We need the case that holds the motor and gears of a robot vacuum cleaner's side brush. A separate lid closes it at z = 15.2 mm and will follow your outline. The origin is on the motor's axis at its face; z points into the case.

- Motor: 32 mm across, with a 6.4 mm centring boss and two M2.5 holes 17 mm apart.
- First gear: 24.7 mm across, at x = 15 mm, z 2.8 to 9.3.
- Second gear: 24.7 mm across, at x = 30 mm, z 5.9 to 14.6.
- Output gear: 33.1 mm across, at x = 50.8 mm, z 9.5 to 14.4. Its 5 mm stub reaches back to z = 5.5.

The first two turn on steel pins, 2 x 14 mm, whose far ends the lid holds. Peak output torque is 0.12 Nm. Hair and dust surround it, and parcels get dropped. Volume: 60,000 a year.

A deep cup keeps the axes in one moulding, so their spacing doesn't depend on assembly. PC-ABS is tough, which should carry the motor through a parcel drop; that has to be tested.

The outline is a belt round two circles, 14 mm in radius at the motor and 19.4 mm at the output. With 2 mm walls it clears the largest gear by about 0.7 mm. Everything opens toward the lid, so the mould needs no slides.

Posts 4.4 mm across hold the pins, and end 0.2 mm below each gear. The second post is taller because its gear sits higher. The output's stub turns in a 5.2 mm bore, in a post with a rounded foot. At 0.12 Nm the last teeth push with only 120 / 16 = 7.5 N, so plastic will do as a bearing.

A 6.5 mm hole centres the motor. Two bosses beside the gears take the lid's screws.

The model, in CadQuery:

```python
"""Brush gear case."""

import math
import cadquery as cq

WALL = 2
DRAFT = 1
FINE = 0.6
ROOT = 1
SMALL = dict(pilot=1.7, boss=4.8, deep=5.9)
BLEND = 2
FINE_M = 0.5
COARSE_M = 0.8
PINION = 12
WHEEL = 48
FINAL = 40
FIRST_X = FINE_M * (PINION + WHEEL) / 2
SECOND_X = 2 * FIRST_X
OUT_X = SECOND_X + COARSE_M * (PINION + FINAL) / 2
FIRST_Z, SECOND_Z, FINAL_Z = (2.8, 5.3, 9.3), (5.9, 8.9, 14.6), (9.5, 14.4)
CASE_RIM = 15.2
NOSE_R, TAIL_R = 14, 19.4
PIN_D = 2
LOW_PIN = 1
HIGH_PIN = 2.3
MOTOR_HOLES = 17
STUB_D = 5
BRUSH_SCREWS = [(20, 18.3), (20, -18.3)]


def sin(a):
    return math.sin(math.radians(a))


def tan(a):
    return math.tan(math.radians(a))


def hull(z, by=0):
    """A belt round the nose and tail circles, at height z."""
    nose, tail = NOSE_R + by, TAIL_R + by
    c = (nose - tail) / OUT_X
    s = math.sqrt(1 - c * c)
    return (
        cq.Workplane("XY", origin=(0, 0, z))
        .moveTo(nose * c, -nose * s)
        .lineTo(OUT_X + tail * c, -tail * s)
        .threePointArc((OUT_X + tail, 0), (OUT_X + tail * c, tail * s))
        .lineTo(nose * c, nose * s)
        .threePointArc((-nose, 0), (nose * c, -nose * s))
        .close()
        .val()
    )


def rounded(z0, z1, by=0, r=ROOT):
    """A drafted belt whose far edge is rounded: the room in a cup, or its outside."""
    far = hull(z1, by - abs(z1 - z0) * tan(DRAFT))
    solid = cq.Solid.makeLoft([far, hull(z0, by)], True)
    return cq.Workplane(obj=solid).faces("<Z").edges().fillet(r)


def post(d, at, z0, z1, taper=DRAFT):
    """A round post with diameter d at z0, that narrows toward z1 by the taper."""
    height = abs(z1 - z0)
    return cq.Workplane(
        obj=cq.Solid.makeCone(
            d / 2,
            d / 2 - height * tan(taper),
            height,
            cq.Vector(at[0], at[1], z0),
            cq.Vector(0, 0, math.copysign(1, z1 - z0)),
        )
    )


def pilot(at, mouth, depth, screw):
    r, lead, taper = screw["pilot"] / 2, 0.3, depth * sin(FINE)
    return (
        cq.Workplane("XZ")
        .polyline([
            (0, mouth),
            (r + 0.3, mouth),
            (r + 0.02, mouth - lead),
            (r + 0.02 - taper, mouth - depth),
            (0, mouth - depth),
        ])
        .close()
        .revolve(360, (0, 0), (0, 1))
        .translate((at[0], at[1], 0))
    )


# (place, underside of the gear, foot of the pin)
LOW_SEATS = [((FIRST_X, 0), FIRST_Z[0], LOW_PIN), ((SECOND_X, 0), SECOND_Z[0], HIGH_PIN)]


def make_brush_case():
    # The cup of the gear case
    case = rounded(CASE_RIM, 0, r=BLEND)
    for at in BRUSH_SCREWS:
        case = case.union(post(SMALL["boss"], at, CASE_RIM, CASE_RIM - 7.2))
    case = case.cut(rounded(CASE_RIM, WALL, by=-WALL))
    for at in BRUSH_SCREWS:
        case = case.cut(pilot(at, CASE_RIM, SMALL["deep"], SMALL))

    # Pin seats
    for at, gear, foot in LOW_SEATS:
        case = case.union(post(4.4, at, gear - 0.2, WALL, -DRAFT))
        case = case.cut(post(PIN_D - 0.02, at, foot, gear, -FINE))

    # Motor nose and screws
    case = case.cut(
        cq.Workplane("XY")
        .circle(6.5 / 2)
        .pushPoints([(0, MOTOR_HOLES / 2), (0, -MOTOR_HOLES / 2)])
        .circle(2.8 / 2)
        .extrude(WALL)
    )

    # Output bearing, rounded into the floor
    case = case.union(post(8.6, (OUT_X, 0), FINAL_Z[0] - 0.2, WALL, -DRAFT))
    case = case.edges(
        cq.selectors.BoxSelector(
            (OUT_X - 6, -6, WALL - 0.1), (OUT_X + 6, 6, WALL + 0.1), boundingbox=True
        )
    ).fillet(ROOT)
    return case.cut(post(STUB_D + 0.2, (OUT_X, 0), FINAL_Z[0], WALL, FINE))


result = make_brush_case()
```
